The body of a car's window switch block carries five tilting caps and closes over a terminal base. x runs from one end, y from the long middle line, z up from the lower rim (mm).

1. Base: 106.6 by 40.6, top at z = 8.75. Six barbs, 5 wide, 3 high and 0.75 proud, catch at z = 3.4, x = 19, 57, 91, both sides. It must also be stopped from moving up.
2. Four rockers: pivots at x = 19 and 57, y = ±11, z = 19. Trunnions 2.5 across, 15.4 over their ends, enter from above. Undersides lie at z = 21.8; flange ends, 17.3 from the pivot at z = 23.6, must stop at 13°. Two posts, 5.3 across, hang from each rocker to z = 9, 3.5 either side of its middle in y; a lamp on the base shines up to a window in the rocker, 10 from the pivot toward x = 0. The deck must let posts and light through.
3. Lockout: pivot x = 91, z = 19; 37.4 over its trunnions; underside z = 21.8; stops 4° down outward, 9° inward. One post, 5.3 across, hangs through the deck at y = 11, to z = 9.
4. Springs push caps outward with up to 11 N; fingers push down with 50 N.
5. Drips, -40 to +85 °C.
6. Pocket 122 by 50. Yearly: 100,000.

Five caps have to snap in from above and a base from below, so I mould one open-bottomed box in PC-ABS, with 1.5 mm walls and 0.6° of draft.

Each trunnion enters a springy loop 1.3 mm thick, standing free in a well. It spreads by 1.1 mm over about 10.2 mm of height: 3 × 1.3 × 1.1 / (2 × 10.2²) = 2 % strain, once. The loop's bridge then holds the cap against its springs. The loop is open below, so low peaks at z = 21.6, just under the caps, take the finger's 50 N.

The deck stands at z = 19.6, where a rocker's flange lands at 13°. Ribs with sloped tops stop the lockout at 4° and 9°.

Six windows of 6.5 by 3.5 mm take the barbs; side slides form them. At 44 mm wide, the barbs' tips stay inside the outer faces. Inner walls end at z = 9, 0.25 mm above the base, and stop it. Lips 1.6 mm high round the rockers' openings, broken only at the loops, turn most drips away.

CAD program (CadQuery, mm):

```python
"""Housing."""

from math import cos, radians, sin, tan
import cadquery as cq

DRAFT, INSIDE_R = 0.6, 0.5
PLAY, SIDE_PLAY = 0.25, 0.2  # moulded running fits
LENGTH, WIDTH, HEIGHT, WALL = 110, 44, 19.6, 1.5
BAYS = (19, 57)  # x of the rockers' pivots
ROW_Y = 11
LOCK_X = 91
PEAK_Z, PEAK_SLOPE = 21.6, 20
NOTCH_Z = 13.7
NOTCHES = ((80.7, 80.6, 87, 85.5), (98.3, 97.5, 104.2, 103.2))  # x at foot, top, top, foot
FIN_X, FIN_T, FIN_W, FIN_Z = 77.8, 2.2, 42, 30  # partition
WINDOW_W, WINDOW_H, CATCH_Z = 6.5, 3.5, 3.4
PANEL_W, PANEL_H, PANEL_R, PANEL_DEPTH = 98, 11.5, 3, 0.15  # field of the side slide
LEDGE_Z = 9  # the inner walls and the tongues' shelves stop the base when the socket is pushed on
TONGUE_W, TONGUE_T, TONGUE_Y, SHELF_Z = 7, 1.3, 6.5, 10.2  # springy loops that the trunnions snap into; face from a row's middle; root
WELL_GAP = 1.35  # all round a tongue
OPENING_L, LIP_T, LIP_H = 25.2, 1.2, 1.6  # under a rocker; a lip round every opening keeps out what runs over the deck
STOP_X, STOP_Y, STOP_L, STOP_T = (80.5, 102.5), 8, 5, 1.2  # ribs under the lockout's skirt
FLANGE_Z = 21.8
CAP_DRAFT = 2
LOCK_W = 20.8
LOCK_Z = FLANGE_Z
LOCK_ON = 4
LOCK_OFF = -9
PIVOT_Z = 19
TRUNNION_D = 2.5
POST_D = 5.3


def slope(angle):
    return tan(radians(angle))


CEILING = HEIGHT - WALL
WELL_W, WELL_T = TONGUE_W + 2 * WELL_GAP, TONGUE_T + 2 * WELL_GAP
ROCKERS = [(x, y) for x in BAYS for y in (-ROW_Y, ROW_Y)]
LOCK_TONGUES = [(LOCK_X, side * (ROW_Y + TONGUE_Y + TONGUE_T / 2), side) for side in (-1, 1)]
TONGUES = [*[(x, y + side * (TONGUE_Y + TONGUE_T / 2), side) for x, y in ROCKERS for side in (-1, 1)], *LOCK_TONGUES]


def rounded(length, width, radius):
    return cq.Sketch().rect(length, width).vertices().fillet(radius)


def flared(length, width, z, height):
    """A block, length by width at z, that widens upwards by the draft; a negative height goes down."""
    growth = 2 * height * slope(DRAFT)
    return (
        cq.Workplane(origin=(0, 0, z))
        .rect(length, width)
        .workplane(offset=height)
        .rect(length + growth, width + growth)
        .loft(ruled=True)
    )


def peak():
    """Round about the pivot, it bears a cap that is pressed hard."""
    crown = PEAK_Z - PIVOT_Z
    rise = PIVOT_Z + crown / cos(radians(PEAK_SLOPE)) - HEIGHT
    half = rise / slope(PEAK_SLOPE)
    crown_x = crown * sin(radians(PEAK_SLOPE))
    crown_z = PIVOT_Z + crown * cos(radians(PEAK_SLOPE))
    return (
        cq.Workplane("XZ", origin=(0, WIDTH, 0))
        .moveTo(-half, 0)
        .lineTo(half, 0)
        .lineTo(half, HEIGHT)
        .lineTo(crown_x, crown_z)
        .threePointArc((0, PEAK_Z), (-crown_x, crown_z))
        .lineTo(-half, HEIGHT)
        .close()
        .extrude(2 * WIDTH)
    )


def tongue():
    blade = cq.Workplane(origin=(0, 0, SHELF_Z)).rect(TONGUE_W, TONGUE_T).extrude(HEIGHT, taper=DRAFT)
    return blade.intersect(peak())


def well():
    return flared(WELL_W, WELL_T, SHELF_Z, HEIGHT)


def housing_outside():
    side_view = cq.Workplane("XZ", origin=(0, WIDTH, 0)).rect(LENGTH, HEIGHT, centered=False).extrude(2 * WIDTH)
    for x in BAYS:
        side_view = side_view.union(peak().translate((x, 0, 0)))
    for notch in NOTCHES:
        side_view = side_view.cut(
            cq.Workplane("XZ", origin=(0, WIDTH, 0))
            .polyline(list(zip(notch, (NOTCH_Z, HEIGHT, HEIGHT, NOTCH_Z))))
            .close()
            .extrude(2 * WIDTH)
        )
    outside = (
        cq.Workplane(origin=(LENGTH / 2, 0, 0))
        .placeSketch(rounded(LENGTH, WIDTH, 0.5))
        .extrude(FIN_Z, taper=DRAFT)
        .intersect(side_view)
    )

    # the recess between the lockout's tabs drains through the notches
    recess = flared(LOCK_W - 2, WIDTH - 2 * (WALL + NOTCH_Z * slope(DRAFT)), NOTCH_Z, HEIGHT)
    outside = outside.cut(recess.translate((LOCK_X, 0, 0)))

    fin = (
        cq.Workplane(origin=(FIN_X, 0, HEIGHT))
        .placeSketch(rounded(FIN_T, FIN_W, 1))
        .extrude(FIN_Z - HEIGHT, taper=CAP_DRAFT)
        .faces(">Z")
        .edges()
        .fillet(0.5)
    )
    outside = outside.union(fin)

    for x, angle in zip(STOP_X, (LOCK_OFF, LOCK_ON)):  # the lockout's stops
        below_skirt = (
            cq.Workplane(origin=(LOCK_X, 0, 0))
            .box(LENGTH, WIDTH, LOCK_Z, centered=(True, True, False))
            .rotate((LOCK_X, 0, PIVOT_Z), (LOCK_X, 1, PIVOT_Z), angle)  # a positive angle lowers the +x side
        )
        stops = (
            cq.Workplane(origin=(0, 0, NOTCH_Z))
            .pushPoints([(x, STOP_Y), (x, -STOP_Y)])
            .rect(STOP_L, STOP_T)
            .extrude(LOCK_Z - NOTCH_Z, taper=DRAFT)
            .intersect(below_skirt)
        )
        outside = outside.union(stops)

    lips = (
        cq.Workplane(origin=(0, 0, HEIGHT))
        .pushPoints(ROCKERS)
        .slot2D(OPENING_L + 2 * LIP_T, 2 * (TONGUE_Y + LIP_T))
        .extrude(LIP_H, taper=DRAFT)
    )
    lock_lips = (
        cq.Workplane(origin=(0, 0, NOTCH_Z))
        .pushPoints([(x, y - side * WELL_GAP / 4) for x, y, side in LOCK_TONGUES])
        .rect(WELL_W + 2 * LIP_T, WELL_T + 2 * LIP_T)
        .extrude(LIP_H, taper=DRAFT)
    )
    post_lip = (
        cq.Workplane(origin=(LOCK_X, ROW_Y, NOTCH_Z))
        .rect(WELL_W + 2 * LIP_T, POST_D + 2 * WALL)
        .extrude(LIP_H, taper=DRAFT)
    )
    outside = outside.union(lips).union(lock_lips).union(post_lip)

    for x, y, side in LOCK_TONGUES:  # the lockout's peaks
        outside = outside.union(tongue().translate((x, y - side * (TONGUE_T + WELL_GAP), 0)))

    growth = 2 * HEIGHT * slope(DRAFT)
    opening = (
        cq.Workplane(origin=(0, 0, SHELF_Z))
        .slot2D(OPENING_L, 2 * TONGUE_Y)
        .workplane(offset=HEIGHT)
        .slot2D(OPENING_L + growth, 2 * TONGUE_Y + growth)
        .loft(ruled=True)
    )
    for x, y in ROCKERS:  # openings
        outside = outside.cut(opening.translate((x, y, 0)))

    for x, y, _ in TONGUES:  # each tongue stands free in a well
        outside = outside.cut(well().translate((x, y, 0))).union(tongue().translate((x, y, 0)))
    return outside


def housing_room():
    cross_x, step_x, end_x = sum(BAYS) / 2, NOTCHES[0][0] - WALL, NOTCHES[1][3] + WALL
    groove, pad_t = (TRUNNION_D + PLAY) / 2, ROW_Y - TONGUE_Y
    cross_foot = WALL / 2 - (CEILING - LEDGE_Z) * slope(DRAFT)
    inside = (
        cq.Workplane(origin=(LENGTH / 2, 0, 0))
        .placeSketch(rounded(LENGTH - 2 * WALL, WIDTH - 2 * WALL, INSIDE_R))
        .extrude(FIN_Z, taper=DRAFT)
    )
    room = (
        cq.Workplane("XZ", origin=(0, WIDTH, 0))
        .polyline([
            (0, 0), (LENGTH, 0), (LENGTH, CEILING), (end_x + 1, CEILING), (end_x, NOTCH_Z - WALL),
            (step_x, NOTCH_Z - WALL), (step_x - 0.2, CEILING),
            (cross_x + WALL / 2, CEILING), (cross_x + cross_foot, LEDGE_Z),
            (cross_x - cross_foot, LEDGE_Z), (cross_x - WALL / 2, CEILING), (0, CEILING),
        ])
        .close()
        .extrude(2 * WIDTH)
        .intersect(inside)
    )

    # wall between the rows
    row_wall = flared(step_x + 1, WALL, PEAK_Z, LEDGE_Z - PEAK_Z)
    room = room.cut(row_wall.translate(((step_x + 1) / 2, 0, 0)))

    # pivot pads: the shelf under a tongue, and a rib at either side of its well
    pad = flared(WELL_W + 2 * LIP_T, pad_t + 2 * SIDE_PLAY, PEAK_Z, LEDGE_Z - PEAK_Z)
    for x, y, side in TONGUES:
        room = room.cut(pad.translate((x, y + side * (pad_t - TONGUE_T) / 2, 0)))

    groove_foot = groove + PIVOT_Z * slope(DRAFT)
    for x, y, side in TONGUES:  # the springs take up the trunnions' play in these grooves
        room = room.union(
            cq.Workplane("XZ", origin=(x, y + side * TONGUE_T / 2, 0))
            .moveTo(-groove_foot, 0)
            .lineTo(groove_foot, 0)
            .lineTo(groove, PIVOT_Z)
            .threePointArc((0, PIVOT_Z + groove), (-groove, PIVOT_Z))
            .close()
            .extrude(side * WALL)
        )

    # this slot's sides stop the lockout's post when it is pushed across
    post_slot = (
        cq.Workplane(origin=(LOCK_X, ROW_Y, NOTCH_Z - WALL))
        .placeSketch(rounded(POST_D + 3, POST_D + 3 * SIDE_PLAY, 1))
        .extrude(2 * WALL + LIP_H, taper=DRAFT)
    )
    return room.union(post_slot)


panel_floor = (
    cq.Workplane(origin=(LENGTH / 2, 0, 0))
    .rect(LENGTH, WIDTH - 2 * PANEL_DEPTH)
    .extrude(HEIGHT, taper=DRAFT)
)
skin = (
    cq.Workplane("XZ", origin=(LENGTH / 2, WIDTH, 0))
    .placeSketch(rounded(PANEL_W, 2 * PANEL_H, PANEL_R))
    .extrude(2 * WIDTH)
    .cut(panel_floor)
)
windows = (
    cq.Workplane("XZ", origin=(0, WIDTH, CATCH_Z + WINDOW_H / 2))
    .pushPoints([(x, 0) for x in (*BAYS, LOCK_X)])
    .rect(WINDOW_W, WINDOW_H)
    .extrude(2 * WIDTH)
)

result = housing_outside().cut(housing_room()).cut(skin).cut(windows)
```
